A small gripper cylinder needs its lower end closed around a moving piston rod, airtight at 6 bar both on the rod and on the outside. The seat is a 27 mm bore, 8.5 mm deep in the cylinder body and continuing 1.5 mm into the fork screwed on below, which retains the part; the stainless rod is 9.95 mm in diameter and moves 8 mm, at 60 mm/s, some 2.4 million times a year, and the fork leaves an 11 mm hole for it. Air pushes the part against the fork with about 300 N, and at the open end of the stroke the piston lands on it with much the same force. The plants renew the seals themselves, and 200 grippers are built a year.

The part is both lid and rod guide, so I turn it from brass, which runs well on stainless steel. Its 10 mm thickness fills the seat in body and fork exactly, and its 26.96 mm outside centres the two on each other. The 10 mm bore guides the rod with 0.05 mm of play.

Standard O-rings seal both paths, which suits plants that do their own repairs. The outer groove, 23.6 mm in diameter, squeezes a 2 mm cord to 1.7 mm; the inner one, 12.5 mm, squeezes a 1.5 mm cord to 1.28 mm. Both are about 15 %. The grooves start 4 mm from the lower face, so the outer ring seals in the cylinder body and not across the joint with the fork.

Bore, outside and grooves are turned in one chucking and so run true to each other. Chamfers of 0.5 mm lead the part into its seat.

CAD program (CadQuery, mm):

```python
"""Sealing flange."""

import cadquery as cq

LEAD = 0.5  # lead-in of bores, spigots and seats
SEAL_D = 27
SEAL_T = 10
PISTON_ROD = 10

SEAL_GROOVE, ROD_GROOVE = (23.6, 4, 2.6), (12.5, 4, 2)  # for O-rings 23 x 2 and 10 x 1.5: diameter, start, width

(outer, a, w), (inner, b, v) = SEAL_GROOVE, ROD_GROOVE
fit = SEAL_D - 0.04

flange = (
    cq.Workplane("XY")
    .circle(fit / 2)
    .circle(PISTON_ROD / 2)
    .extrude(SEAL_T)
    .faces(">Z")
    .edges()
    .chamfer(LEAD)
    .faces("<Z")
    .edges(cq.selectors.RadiusNthSelector(-1))
    .chamfer(LEAD)
)

seal_groove = cq.Workplane("XY", origin=(0, 0, a)).circle(SEAL_D / 2).circle(outer / 2).extrude(w)
rod_groove = cq.Workplane("XY", origin=(0, 0, b)).circle(inner / 2).extrude(v)

result = flange.cut(seal_groove).cut(rod_groove)
```
